Under each rotor of a spraying drone, a two-part housing grips the arm tube. This is its lower half. Measure from where the motor's axis meets the tube's, x outward, z up. The 45 mm tube ends at x = -100 and has a 5.2 mm hole in its underside at x = -135. The upper half runs from x = -170 to 48, is 68 mm across round the motor's axis, and has M4 threads at x = -158, -108 and 31, y = ±32.5. A lamp closes the outer end: its flange is 49.4 mm across and 2.4 thick from x = 39.3, with a 44 × 2 O-ring on its outer side, in a groove from x = 41.9. Below the motor, a rubber joint for the spray stalk snaps into a 25 mm hole in a floor between z = -44 and -40; its 32 mm flange lies on top, and four 4 mm keys reach a radius of 15.5. Thrust reaches 345 N. Water that gets in must run out. Yearly need: 2,400.

Sleeve, sump and ears in one thin piece, at 2,400 a year, make a die casting in A380. The wall is 3.5 mm, thickened to 6 at the inner collar, where the tube leaves.

Thrust acts 135 mm from the middle of the grip: 345 × 0.135 = 47 N m. Over the 50 mm between the two inner pairs of ears, that is 0.93 kN a pair. The thrust itself adds half of 345 N to the pair at x = -108, which so takes 1.1 kN. The ears there are 9.5 mm high. Sharp corners at the sleeve would be the first place to crack, as the clamp screws bend the four ears on the tube just there, so the feet of all six are blended by 1 mm. The front two end at x = 35, which leaves room for the blend beside the lamp's band, whose flank rises from x = 36.3.

The split face lies 0.5 mm below the middle, so the halves pinch the tube. Beyond the tube there is nothing to pinch and the front ears would only bend, so there they have lands that meet the upper half. A tapped M5 boss at x = -135 pegs the tube from below without filling its bore.

The sump narrows to the 4 mm floor. Its four key slots run on to a radius of 18.5 mm, past the edge of the joint's flange at 16 mm, and the open ends are the drains.

The model, in FreeCAD:

```python
"""Lower mount."""

import math
import FreeCAD as App
import Part
from FreeCAD import Vector

CLEARANCE = {3: 3.4, 4: 4.5, 5: 5.5, 6: 6.6}
UP = Vector(0, 0, 1)
SIDES = (1, -1)
CAST_WALL, CAST_DRAFT, GATE_DRAFT, SPLIT = 3.5, 2.5, 1, 0.5  # each half of a clamp stands SPLIT off the middle
BLEND_R = 1  # at the feet of the ears, the sump and the screw boss
TUBE_D = 45
TUBE_END = -100
MOUNT_FROM, MOUNT_TO, MOUNT_R, COLLAR_TO, COLLAR_R, BAND_X = -170, 48, 26, -118, 28.5, -48
MOUNT_EAR_X, MOUNT_EAR_Y, MOUNT_EAR_H, MOUNT_EAR_W = (-158, -108, 31), 32.5, 10, 11
MOUNT_EAR_END = 35  # the front ears stop short of the lamp's band, which leaves room to blend their feet
MOUNT_BOLT_X = -135
MOUNT_BOLT_SEAT = -30.5
MOUNT_BOLT_D = 5
LAND_FROM = 27
PEDESTAL_D = 68
SUMP_KNEE, SUMP_Z, SUMP_D, SUMP_FLOOR, SUMP_HOLE = -24, -44, 42, 4, 25
KEYS = 4
KEY_W = 4
DRAIN_TO = 18.5
LENS_X = 39.3
LENS_FLANGE_R = 24.7
LENS_FLANGE_T = 2.4
LENS_RING_R = 23.7
LENS_RING_W = 2.7


def outline(x0, x1, y0, y1, z, radius):
    """A rectangle with rounded corners."""
    corners = [(x1 - radius, y0 + radius, 270), (x1 - radius, y1 - radius, 0), (x0 + radius, y1 - radius, 90), (x0 + radius, y0 + radius, 180)]
    arcs = [Part.makeCircle(radius, Vector(x, y, z), UP, a, a + 90) for x, y, a in corners]
    edges = []
    for arc, following in zip(arcs, arcs[1:] + arcs[:1]):
        edges += [arc, Part.makeLine(arc.valueAt(arc.LastParameter), following.valueAt(following.FirstParameter))]
    return Part.Wire(edges)


def turned(profile, axis=UP):
    """Revolves a profile: (radius, z) about Z, or (x, radius) about X."""
    points = [Vector(x, 0, z) for x, z in profile]
    return Part.Face(Part.makePolygon(points + points[:1])).revolve(Vector(0, 0, 0), axis, 360)


def post(x, y, d, z0, z1, draft):
    """A round post, d across at z0, that narrows towards z1."""
    height = abs(z1 - z0)
    tip = d / 2 - height * math.tan(math.radians(draft))
    return Part.makeCone(d / 2, tip, height, Vector(x, y, z0), Vector(0, 0, 1 if z1 > z0 else -1))


def block(x0, x1, y0, y1, z0, z1, radius, draft):
    """A prism on a rectangle at z0 that narrows towards z1."""
    inset = abs(z1 - z0) * math.tan(math.radians(draft))
    base = outline(x0, x1, y0, y1, z0, radius)
    top = outline(x0 + inset, x1 - inset, y0 + inset, y1 - inset, z1, radius - inset)
    return Part.makeLoft([base, top], True, True)


def blended(body, feature):
    """Joins a feature to the body and fillets the edges where they meet."""
    joined = body.fuse(feature)
    feet = []
    for e in joined.Edges:
        if e.Length < 1e-6:
            continue
        middle = Part.Vertex(e.valueAt((e.FirstParameter + e.LastParameter) / 2))
        if feature.distToShape(middle)[0] < 1e-3 and body.distToShape(middle)[0] < 1e-3:
            feet.append(e)
    return joined.makeFillet(BLEND_R, feet)


MOUNT_EARS = [(x, b * MOUNT_EAR_Y) for x in MOUNT_EAR_X for b in SIDES]
LENS_RING_X = LENS_X + LENS_FLANGE_T + 0.2


def pedestal_r(z):
    return PEDESTAL_D / 2 - abs(z) * math.tan(math.radians(CAST_DRAFT))


def mount_room():
    r, groove = TUBE_D / 2, LENS_FLANGE_R + 0.3
    tube = turned([(MOUNT_FROM - 12, 0), (MOUNT_FROM - 8, r), (TUBE_END, r), (TUBE_END + 1, r - 2), (TUBE_END + 3, r - 2), (TUBE_END + 5, r), (LENS_X - 0.7, r), (LENS_X, groove),
                   (LENS_X + LENS_FLANGE_T, groove), (LENS_RING_X, LENS_RING_R), (LENS_RING_X + LENS_RING_W, LENS_RING_R), (LENS_RING_X + LENS_RING_W + 0.4, r), (MOUNT_TO + 8, r), (MOUNT_TO + 12, 0)], Vector(1, 0, 0))
    floor = SUMP_Z + SUMP_FLOOR
    sump = turned([(0, 0), (pedestal_r(0) - CAST_WALL, 0), (pedestal_r(SUMP_KNEE) - CAST_WALL, SUMP_KNEE + 1), (SUMP_D / 2 - 2, floor), (0, floor)])
    return [tube, sump]


def mount_sleeve():
    """The sleeve with its collar and bands, and the ears for the clamp screws."""
    r = TUBE_D / 2 - 1
    sleeve = turned([(MOUNT_FROM, 0), (MOUNT_FROM, r), (MOUNT_FROM + 2, COLLAR_R), (COLLAR_TO - 2, COLLAR_R), (COLLAR_TO + 2, MOUNT_R), (BAND_X - 4, MOUNT_R), (BAND_X - 2, MOUNT_R + 1.5), (BAND_X + 2, MOUNT_R + 1.5),
                     (BAND_X + 4, MOUNT_R), (LENS_X - 3, MOUNT_R), (LENS_X - 2, MOUNT_R + 2), (MOUNT_TO - 2, MOUNT_R + 2), (MOUNT_TO, r), (MOUNT_TO, 0)], Vector(1, 0, 0))
    reach = MOUNT_EAR_Y + MOUNT_EAR_W / 2
    for x in MOUNT_EAR_X:
        ear = block(x - MOUNT_EAR_W / 2, min(x + MOUNT_EAR_W / 2, MOUNT_EAR_END), -reach, reach, 0, -MOUNT_EAR_H, 3, GATE_DRAFT)
        sleeve = blended(sleeve, ear)
    return sleeve


def mount_lands():
    x = MOUNT_EAR_X[-1]
    lands = []
    for b in SIDES:
        y0, y1 = sorted((b * LAND_FROM, b * (MOUNT_EAR_Y + MOUNT_EAR_W / 2 - 0.5)))
        plan = outline(x - MOUNT_EAR_W / 2 + 0.5, MOUNT_EAR_END - 0.5, y0, y1, -SPLIT, 2.5)
        lands.append(Part.Face(plan).extrude(Vector(0, 0, SPLIT)))
    return lands


def key_slot(k, to, width):
    """A slot for a key of the stalk joint."""
    slot = block(SUMP_HOLE / 2 - 2, to, -width / 2, width / 2, SUMP_Z, SUMP_Z + SUMP_FLOOR + 1, 1, CAST_DRAFT)
    return slot.rotated(Vector(0, 0, 0), UP, 360 / KEYS * k)


def lower_mount_casting():
    part = mount_sleeve()
    part = blended(part, turned([(0, 0), (pedestal_r(0), 0), (pedestal_r(SUMP_KNEE), SUMP_KNEE), (SUMP_D / 2, SUMP_Z), (0, SUMP_Z)]))
    part = blended(part, post(MOUNT_BOLT_X, 0, 13, 1 - TUBE_D / 2, MOUNT_BOLT_SEAT, 5))
    for room in mount_room():
        part = part.cut(room)
    part = part.cut(post(0, 0, SUMP_HOLE + 0.6, SUMP_Z, SUMP_Z + SUMP_FLOOR + 1, 4))
    for k in range(KEYS):
        part = part.cut(key_slot(k, DRAIN_TO, KEY_W + 0.4))
    part = part.cut(Part.makeBox(300, 120, 60, Vector(-200, -60, -SPLIT)))
    for land in mount_lands():
        part = part.fuse(land)
    return part.removeSplitter()


part = lower_mount_casting()
for x, y in MOUNT_EARS:
    part = part.cut(Part.makeCylinder(CLEARANCE[4] / 2, MOUNT_EAR_H + 2, Vector(x, y, -MOUNT_EAR_H - 1)))
# tapped through into the tube
part = part.cut(Part.makeCylinder(MOUNT_BOLT_D / 2, -MOUNT_BOLT_SEAT - TUBE_D / 2 + 2, Vector(MOUNT_BOLT_X, 0, MOUNT_BOLT_SEAT)))

result = part
Part.show(result)
```
